After each squeeze of a plant sprayer, the way to the nozzle must shut, so that the pump draws water and not air, and the nozzle doesn't drip. This small piece does it. Distances run forward from the edge of its seat.

- Seat: a 4.0 mm passage opens through a 45° cone into a 5.6 mm chamber, which widens to 6.0 mm at 19.
- A fixed insert crosses the chamber at 19. The valve may use it as its stop, and should lift by 1 mm.
- Spring: 3.0 mm outside, 0.25 mm wire, held between the insert and the valve, 12.0 mm long when shut. It gives about 0.3 N.
- Water passes at about 2 ml/s, at 3 bar in use.
- It must stay centred at any angle of the bottle, for 5,000 strokes.
- Quantity: 300,000 a year.

With only 0.3 N from the spring, the valve has to seal by being soft. LDPE is soft enough to settle on a moulded seat, and takes water and plant feed. The head is 4.8 mm across with a 45° cone to match. The spring holds it shut up to about 0.3 / 12.6 = 0.024 MPa, a quarter of a bar, so it costs the fingers little.

Four fins, 5.4 mm across, guide it in the 5.6 mm chamber and let water pass between them. They end 7 mm ahead of the seat, where the spring rests on them, which gives it its 12 mm.

A stem about 2 mm thick goes on through the spring and keeps it in line. Its tip is at 18 mm, so it meets the insert after 1 mm of lift.

It is injection moulded in many cavities. The mould parts behind the cone, so no seam crosses the sealing face, and the gate sits on the flat nose, which touches nothing.

The part in CadQuery (millimetres):

```python
"""Outlet valve. Four fins guide it in the chamber and carry the spring; its stem keeps the spring in line and stops on the insert.

Z = 0 is the edge of the seat; VALVE_AT and INSERT_AT count from a point 38 mm behind it.
"""

import cadquery as cq

LIFT = 1
PASSAGE_R = 2
VALVE_AT, VALVE_R, VALVE_T, VALVE_STEM_R, FIN_R, FIN_T, FIN_TOP = 38, 2.4, 1.2, 1, 2.7, 0.9, 7
INSERT_AT = 57

tip = INSERT_AT - LIFT - VALVE_AT
valve = (
    cq.Workplane("XZ")
    .polyline([
        (0, -0.6),
        (PASSAGE_R - 0.6, -0.6),
        (VALVE_R, VALVE_R - PASSAGE_R),
        (VALVE_R, VALVE_T),
        (VALVE_STEM_R + 0.1, VALVE_T),
        (VALVE_STEM_R - 0.1, tip),
        (0, tip),
    ])
    .close()
    .revolve(360, (0, 0, 0), (0, 1, 0))
)

fin_pair = (
    cq.Workplane("XY", origin=(0, 0, VALVE_T))
    .slot2D(2 * FIN_R, FIN_T)
    .extrude(FIN_TOP - VALVE_T, taper=0.6)
)
fins = fin_pair.union(fin_pair.rotate((0, 0, 0), (0, 0, 1), 90))

result = valve.union(fins)
```
